- Driven wheel of a 100 g floor toy; 200,000 a year. Datum: the wheel's axis, z outward from the inner face of the driven teeth, mm.
- Turns at 625 rpm on a fixed steel axle Ø2, between plastic faces at z −0.35 and z 7.6. No separate bearing.
- Driven 3:1 by a PA6 pinion: 10 teeth, module 0.5, 20°, profile shift +0.4, tip Ø6.2, at 10 mm centres, teeth from z −0.3 or lower to 2.4.
- The same wheel serves left and right. On the right one a PA6 click, at z 0.4–2.2, trails on the teeth and locks the wheel in reverse.
- Carries a soft tyre at z 2.8–6.8, outside Ø24. Unstretched bore Ø19.9, with a groove 0.4 deep and 1.2 wide at its floor, 45° flanks, round the middle.
- A trough of radius 8.4 lies under the teeth up to z 2.3.
- Loads: 50 N when a cat stands on the toy; up to 35 mN m when the motor stalls.
- Hair and dust; greased once.

The wheel has to run on bare steel and mesh with PA6. Acetal slides well on both, and moulding rim and gear as one piece saves a joint that would have to carry the stall torque.

The 3:1 ratio gives 30 teeth. Their profile shift of −0.4 cancels the pinion's, which keeps the 10 mm centres. At stall, a tooth carries 35 / 7.5 = 4.7 N over 2.4 mm of shared width, or roughly 4.7 / (2.4 × 0.5 × 0.3) = 13 MPa.

The gear is cored out to 11 mm and joins the rim through a 1 mm web, so no section is thick enough to sink and spoil the teeth. The rim is 20.4 mm across, which stretches the tyre by 0.5 mm, and has a bead for its groove.

The bore is 2.2 mm. The hub stands 0.3 mm proud of the gear and 0.5 mm proud of the rim, so only the hub rubs. A step 0.4 mm behind its inner nose leaves room for the gate mark.

The model, in build123d:

```python
"""Wheel. Rim and 30-tooth gear in one; z runs outward from the gear's face."""

from math import acos, cos, degrees, pi, radians, sin, tan
from build123d import *

DRAFT = 0.5  # degrees, on ribs and hidden walls
SIDES = (-1, 1)
MODULE, PRESSURE_ANGLE, SHIFT, BACKLASH = 0.5, 20, 0.4, 0.15
WHEEL_TEETH = 30
PINION_DEDENDUM = 1.5  # modules: the wheels' tips stay off the pinions' roots when the shafts take up their play
RUNNING_D = 2.2
HUB_D = 4
LEAD_IN = 0.3
TYRE_W = 4
TRACK = 54
RIM_D = 20.4
BEAD_H = 0.4
BEAD_W = 1.2
WEB = 1
HUB_PROUD = (0.3, 0.5)  # of the gear and of the rim, so that only the hub rubs
WHEEL_GEAR_Y = 22.2
TYRE_Y = (TRACK - TYRE_W) / 2
GATE_SINK = 0.4
GATE_STEP = 0.8
WHEEL_NOSE_D = 3.4


def polar(r, angle):
    return r * cos(radians(angle)), r * sin(radians(angle))


def about(middle, width):
    return middle - width / 2, middle + width / 2


def post(at, d, z, draft=DRAFT, mode=Mode.ADD):
    """A round post or hole of diameter d at z[0], which narrows by the draft toward z[1]."""
    end_r = d / 2 - abs(z[1] - z[0]) * tan(radians(draft))
    with BuildSketch(Plane((*at, 0), (1, 0, 0), (0, -1, 0))) as half:
        Polygon((0, z[0]), (d / 2, z[0]), (end_r, z[1]), (0, z[1]), align=None)
    return revolve(half.sketch, Axis((*at, 0), (0, 0, 1)), mode=mode)


def turned(*points, mode=Mode.ADD):
    """A ring or solid of that (r, z) section about z."""
    with BuildSketch(Plane.XZ) as half:
        Polygon(*points, align=None)
    return revolve(half.sketch, Axis.Z, mode=mode)


def bore(d, end, start=0):
    """A shaft's hole along z, with a lead-in at both ends."""
    r = d / 2
    return turned((0, start), (r + LEAD_IN / 3, start), (r, start + LEAD_IN), (r, end - LEAD_IN), (r + LEAD_IN / 3, end), (0, end), mode=Mode.SUBTRACT)


def teeth(count, z):
    """The outline of an involute spur gear at height z, with a tooth on +x."""
    shift, addendum, dedendum = (SHIFT, 0.8, PINION_DEDENDUM) if count < 17 else (-SHIFT, 1, 1.25)
    alpha = radians(PRESSURE_ANGLE)
    pitch_r = MODULE * count / 2
    base_r, tip_r, root_r = pitch_r * cos(alpha), pitch_r + MODULE * (addendum + shift), pitch_r - MODULE * (dedendum - shift)
    thickness = MODULE * (pi / 2 + 2 * shift * tan(alpha)) - BACKLASH / 2

    def flank(r, side):
        roll = acos(min(base_r / r, 1))
        return side * degrees(thickness / (2 * pitch_r) + tan(alpha) - alpha - tan(roll) + roll)

    radii, foot_r = (base_r, (base_r + tip_r) / 2, tip_r), root_r + 0.35 * MODULE
    with BuildSketch(Plane.XY.offset(z)) as outline:
        edges = []
        for k in range(count):
            turn, step = 360 * k / count, 360 / count
            rising, falling = ([(*polar(r, turn + flank(r, side)), 0) for r in radii] for side in SIDES)
            root = [(*polar(r, turn + a), 0) for r, a in ((foot_r, flank(foot_r, 1)), (root_r, step / 2), (foot_r, step + flank(foot_r, -1)))]
            edges += [Edge.make_three_point_arc(*arc) for arc in (rising, falling, root)]
            edges += [Edge.make_line(*ends) for ends in ((rising[2], falling[2]), (falling[0], root[0]), (root[2], (*polar(base_r, turn + step + flank(base_r, -1)), 0)))]
        make_face(edges)
    return outline.sketch


def stepped_hub(nose_d, start, end):
    """A hub that runs on its nose at z = start, with a step round it for the gate."""
    post((0, 0), nose_d, (start, end), -1)
    post((0, 0), nose_d + 2 * GATE_STEP, (start + GATE_SINK, end), -1)


def rim_outline(r):
    """The face on which the tyre sits, with a bead round its middle"""
    start, end = about(TYRE_W / 2, BEAD_W)
    return (r, 0), (r, start - BEAD_H), (r + BEAD_H, start), (r + BEAD_H, end), (r, end + BEAD_H), (r, TYRE_W)


web = TYRE_Y - WHEEL_GEAR_Y
rim_r, end = RIM_D / 2, web + TYRE_W
with BuildPart() as wheel:
    extrude(teeth(WHEEL_TEETH, 0), web)
    post((0, 0), 11, (0, web), 1, Mode.SUBTRACT)  # cored out
    turned((0, web), *((r, web + z) for r, z in rim_outline(rim_r)), (rim_r - WEB, end), (rim_r - WEB - 0.1, web + WEB), (0, web + WEB))
    stepped_hub(WHEEL_NOSE_D, -HUB_PROUD[0], web)
    post((0, 0), HUB_D + 0.2, (web + WEB, end + HUB_PROUD[1]), 1)
    fillet(wheel.edges().filter_by(GeomType.CIRCLE).filter_by(lambda e: web - 0.01 < e.center().Z < web + WEB + 0.01 and e.is_closed and e.radius < rim_r - WEB), 0.25)
    bore(RUNNING_D, end + HUB_PROUD[1], -HUB_PROUD[0])

result = wheel.part
```
